People walk up to this truck to read its screen or stop it, so the cabinet needs a top that faces them. Datum: x forward from the rear face of the cabinet's back wall, y from the middle, heights from the floor.

The back wall has three M6 threads at y 0 and ±170, height 1,278, open to the rear; its top edge is at 1,293. From y = ±250 outward the mast's columns stand 4 mm behind it. The cabinet is 740 wide and reaches x = 250, its front corners drawn in from x = 93. A thin hood wall follows that plan and rises to meet this part's edge; the front panel below it ends at 1,069. The top may be up to 1,300 high.

It holds a touchscreen whose body, 262 x 126, passes through it, in a raised surround about 292 wide. It also holds two emergency stop buttons for 22 mm holes, with 70 mm legend plates. Indoor use, 1,000 a year.

Someone standing in front looks down at the screen, so the sheet slopes toward them at 49°. Behind the slope a flat strip at 1,297 covers the back of the cabinet, and a short flange turns down behind the wall. Three screws go in there from the rear, out of the user's sight. That makes one piece of 2 mm DC01 with two bends.

The slope is cut to the inside of the hood wall, so the two meet at a corner that can be welded and dressed.

The screen's opening is 263 x 127, half a millimetre round its body. The stop buttons sit at y = ±284, one on each side, so that either hand finds one. There the legend plates clear the screen's surround by about 100 mm and the sheet's edge by about 17. Their holes are 22.5 mm. All but the screen's opening is laser-cut before bending. The opening's upper edge lies 4.7 mm from the end of the bend, and 2 mm sheet needs about 7 there (2.5 thicknesses and the inside radius of 2), or bending pulls the edge out of line. So the opening is cut after bending, from the outside.

CAD program (FreeCAD, mm):

```python
"""Console. The rear face of the cabinet's back wall is at x = 110 here, so x is 110 more than in the brief; y and heights are the same."""

import FreeCAD as App
import Part
from FreeCAD import Vector
from math import radians, sin, tan

CLEAR = {3: 3.4, 4: 4.5, 5: 5.5, 6: 6.6, 8: 9, 10: 11, 12: 13.5}
SKIN_T = 2
BREAK = 0.3  # chamfer of the cut edges that a hand meets
SIDES = (-1, 1)
BULK_X, CAB_Y, CAB_X, CAB_Z = 110, 370, 201, 1297
FRONT_X, FRONT_ANGLE, FRONT_R = 359, 33, 128
PANEL_Z1 = 1069
LAP = 38
SLOPE = 49
SCREEN_U, SCREEN_W, SCREEN_H, STOP_U, STOP_Y = 70, 268, 132, 66, 284  # u runs down the console
HOOD_SCREWS = [(y, 1278) for y in (-170, 0, 170)]


def outline(points):
    """The face inside points; a third number is the radius of the corner."""
    spots = [Vector(*p[:2]) for p in points]
    edges, ends = [], []
    for k, (p, at) in enumerate(zip(points, spots)):
        start = end = at
        if len(p) > 2:
            a = (spots[k - 1] - at).normalize()
            b = (spots[(k + 1) % len(spots)] - at).normalize()
            half = a.getAngle(b) / 2
            reach = p[2] / tan(half)
            start, end = at + a * reach, at + b * reach
            middle = at + (a + b).normalize() * (p[2] / sin(half) - p[2])
            edges.append(Part.Arc(start, middle, end).toShape())
        ends.append((start, end))
    for a, b in zip(ends, ends[1:] + ends[:1]):
        edges.append(Part.LineSegment(a[1], b[0]).toShape())
    return Part.Face(Part.Wire(Part.sortEdges(edges)[0]))


def inset(points, d):
    """The open run of points, moved d to its left; all its corners turn left."""
    ways = [(Vector(*b[:2]) - Vector(*a[:2])).normalize() for a, b in zip(points, points[1:])]
    normals, moved = [Vector(-w.y, w.x, 0) for w in ways], []
    for p, a, b in zip(points, normals[:1] + normals, normals + normals[-1:]):
        q = Vector(*p[:2]) + (a + b) * (d / (1 + a.dot(b)))
        moved.append((q.x, q.y, p[2] - d) if len(p) > 2 else (q.x, q.y))
    return moved


def both_sides(half):
    """The points on the +y side, with their images on the -y side before them."""
    return [(p[0], -p[1], *p[2:]) for p in half[::-1]] + list(half)


def bow(x0, y0, x1, angle, r):
    """Half of a front in plan: it draws in from (x0, y0) at the angle, and rounds into the flat at x1."""
    return [(x1, y0 - (x1 - x0) * tan(radians(angle)), r), (x0, y0)]


CONSOLE = App.Placement(Vector(CAB_X, 0, CAB_Z), App.Rotation(Vector(0, 1, 0), SLOPE))
NORMAL = CONSOLE.Rotation.multVec(Vector(0, 0, 1))
FRONT = both_sides(bow(CAB_X + 1.5, CAB_Y - 1, FRONT_X, FRONT_ANGLE, FRONT_R))


def on_console(u, n=0):
    """(x, z) of the place u down the console and n above it."""
    spot = CONSOLE.multVec(Vector(u, 0, n))
    return spot.x, spot.z


def hood_room():
    """The room inside the hood's wall."""
    room = outline(inset(FRONT, SKIN_T))
    room.translate(Vector(0, 0, PANEL_Z1 - LAP))
    return room.extrude(Vector(0, 0, CAB_Z))


edge = BREAK

# bent sheet, 2 mm inside radius
x = BULK_X - SKIN_T
bend_r = 2 * SKIN_T
skin = [on_console(250), (CAB_X, CAB_Z, bend_r), (x, CAB_Z, bend_r), (x, HOOD_SCREWS[0][1] - 10)]
section = outline(skin + inset(skin, SKIN_T)[::-1])
upright = App.Placement(Vector(0, -CAB_Y, 0), App.Rotation(Vector(1, 0, 0), 90))
console = section.transformed(upright.toMatrix()).extrude(Vector(0, 2 * CAB_Y, 0))

# the slope is trimmed to the inside of the hood's wall
underside = CONSOLE * App.Placement(Vector(0, 0, -SKIN_T), App.Rotation())
sheet = outline([(4, -CAB_Y), (250, -CAB_Y), (250, CAB_Y), (4, CAB_Y)]).transformed(underside.toMatrix())
console = console.cut(sheet.cut(hood_room()).Faces[0].extrude(NORMAL * SKIN_T))

# screen
u, v = (SCREEN_H - 5) / 2, (SCREEN_W - 5) / 2
screen = outline([(SCREEN_U - u, -v, 2), (SCREEN_U + u, -v, 2), (SCREEN_U + u, v, 2), (SCREEN_U - u, v, 2)])
console = console.cut(screen.transformed(underside.toMatrix()).extrude(NORMAL * SKIN_T))

for s in SIDES:
    spot = CONSOLE.multVec(Vector(STOP_U, s * STOP_Y, -SKIN_T))
    console = console.cut(Part.makeCylinder(22.5 / 2, SKIN_T, spot, NORMAL))  # IEC 60947-5-1, 22 mm
for y, z in HOOD_SCREWS:
    console = console.cut(Part.makeCylinder(CLEAR[6] / 2, SKIN_T, Vector(x, y, z), Vector(1, 0, 0)))

# cut edges on both faces of the sheet, without the round holes, the edges across the sheet and the bend lines
cut_edges = [
    e for e in console.Edges
    if len(e.Vertexes) > 1
    and abs(e.Length - SKIN_T) > SKIN_T / 100
    and (e.Length < 2 * CAB_Y - 1 or e.CenterOfMass.z < HOOD_SCREWS[0][1])
]
console = console.makeChamfer(edge, cut_edges)

result = console
Part.show(result)
```
